This gear turns the crank shaft of a road-barrier gearmotor, at 7.5 rpm in both directions and with up to 180 N m. It sits on a 32 mm shaft seat, 38 mm long between a shoulder (the datum) and a shim, with a 10 × 8 × 32 mm parallel key standing 3 mm out of the shaft. It meshes at 95.45 mm centres with a 15-tooth, module 2 pinion of +0.5 profile shift, whose teeth lie 17 to 39 mm from the shoulder, and must give a ratio of 80:15. On the pinion's axis a 36 mm clutch sleeve comes as near as 16 mm from the shoulder, and a 42 mm bearing starts at 43 mm. The teeth are greased at assembly; 3,000 are needed a year.

The ratio gives 80 teeth, and the centre distance a shift of −0.27. At 180 N m the teeth carry 180 / 0.080 = 2,250 N. I make them 20 mm wide, from 18 to 38 mm off the shoulder: inside the pinion's width, clear of sleeve and bearing.

The blank is forged from 16MnCr5, which puts the hollows in without turning them out. A 7 mm web joins a 52 mm hub to the rim, with draft on both sides and about 6.5 mm of rim under the tooth roots. The teeth are hobbed and case-hardened, and the bore is ground afterwards.

The hub uses the full 38 mm of the seat. Its bore is 0.04 mm under the shaft for a press fit. If the key carried everything, its side would see 11,250 N on 22 × 2.5 mm, about 205 MPa; the press fit takes a share. The keyway is broached right through, 3.3 mm deep.

The part in CadQuery (millimetres):

```python
"""Output gear. Z is its axis; the shaft's shoulder is at Z = -24, and the gear runs from there toward -Z, to Z = -62."""

import math
import cadquery as cq


def slope(angle):
    return math.tan(math.radians(angle))


def polar(radius, angle):
    return radius * math.cos(math.radians(angle)), radius * math.sin(math.radians(angle))


BOX_DEPTH = 71
B6205 = (25, 52, 15)
OUTPUT_REAR_Z = -78
SHIM = 1
PRESSURE_ANGLE = 20
SPUR_MODULE = 2
GEAR_TEETH = 80
GEAR_SHIFT = -0.27
SPUR_BACKLASH = 0.1
GEAR_BORE, GEAR_PRESS, GEAR_HUB_D, GEAR_HUB_FRONT = 32, 0.04, 52, -24
GEAR_HUB_BACK = OUTPUT_REAR_Z + B6205[2] + SHIM
GEAR_FRONT, GEAR_BACK, GEAR_WEB, GEAR_RIM_D = -42, -62, 7, 141
KEY_WIDTH = 10
KEY_IN_HUB = 3.3


def tip_diameter(module, teeth, shift):
    return module * (teeth + 2 + 2 * shift)


def involute(module, teeth, shift, backlash, tip, angle=PRESSURE_ANGLE):
    """The radius of the root, and points up a flank as (radius, degrees from the tooth's middle)."""
    alpha, pitch = math.radians(angle), module * teeth / 2
    base, root = pitch * math.cos(alpha), pitch + (shift - 1.25) * module
    foot, width = max(base, root + 0.38 * module), math.pi * module / 2 + 2 * shift * module * math.tan(alpha) - backlash

    def half(radius):
        lean = math.acos(base / radius)
        return math.degrees(width / 2 / pitch + math.tan(alpha) - alpha - math.tan(lean) + lean)

    return root, [(radius, half(radius)) for radius in (foot + (tip - foot) * (k / 4) ** 1.5 for k in range(5))]


def toothed(module, teeth, shift, backlash, z):
    """The outline of an involute wheel, with a tooth on +X."""
    tip, step = tip_diameter(module, teeth, shift) / 2, 360 / teeth
    root, flank = involute(module, teeth, shift, backlash, tip)
    foot, foot_half = flank[0]
    wheel = cq.Workplane("XY", origin=(0, 0, z)).moveTo(*polar(foot, -foot_half))
    for at in (k * step for k in range(teeth)):
        rising, falling = [polar(r, at - half) for r, half in flank], [polar(r, at + half) for r, half in flank[::-1]]
        wheel = (
            wheel.spline(rising[1:], includeCurrent=True)
            .threePointArc(polar(tip, at), falling[0])
            .spline(falling[1:], includeCurrent=True)
            .threePointArc(polar(root, at + step / 2), polar(foot, at + step - foot_half))
        )
    return wheel.close()


def gear_recess(face, way):
    """The forged hollow between hub and rim, from one side: its corners from the hub to the rim."""
    web = (GEAR_FRONT + GEAR_BACK + way * GEAR_WEB) / 2
    rim = GEAR_FRONT if way > 0 else GEAR_BACK
    return [(GEAR_HUB_D / 2, face), (GEAR_HUB_D / 2 + abs(face - web) * slope(6), web), (GEAR_RIM_D / 2 - abs(rim - web) * slope(8), web), (GEAR_RIM_D / 2, rim)]


bore, out = (GEAR_BORE - GEAR_PRESS) / 2, tip_diameter(SPUR_MODULE, GEAR_TEETH, GEAR_SHIFT) / 2 + 1
front, back = gear_recess(GEAR_HUB_FRONT, 1), gear_recess(GEAR_HUB_BACK, -1)

# the round blank, with the corners at the web rounded
blank = (
    cq.Workplane("XZ")
    .polyline([(bore, GEAR_HUB_FRONT - 1), (bore + 1, GEAR_HUB_FRONT), *front, (out, GEAR_FRONT), (out, GEAR_BACK), *back[::-1], (bore, GEAR_HUB_BACK)])
    .close()
    .revolve(360, (0, 0, 0), (0, 1, 0))
    .edges(cq.selectors.BoxSelector((-1, -1, back[1][1] - 0.5), (1, 1, front[1][1] + 0.5)))
    .fillet(4)
)

teeth = toothed(SPUR_MODULE, GEAR_TEETH, GEAR_SHIFT, SPUR_BACKLASH, GEAR_HUB_BACK - 1).extrude(GEAR_HUB_FRONT - GEAR_HUB_BACK + 2)
keyway = cq.Workplane("XY").box(GEAR_BORE / 2 + KEY_IN_HUB, KEY_WIDTH, 2 * BOX_DEPTH, centered=(False, True, True))

result = blank.intersect(teeth).cut(keyway)
```
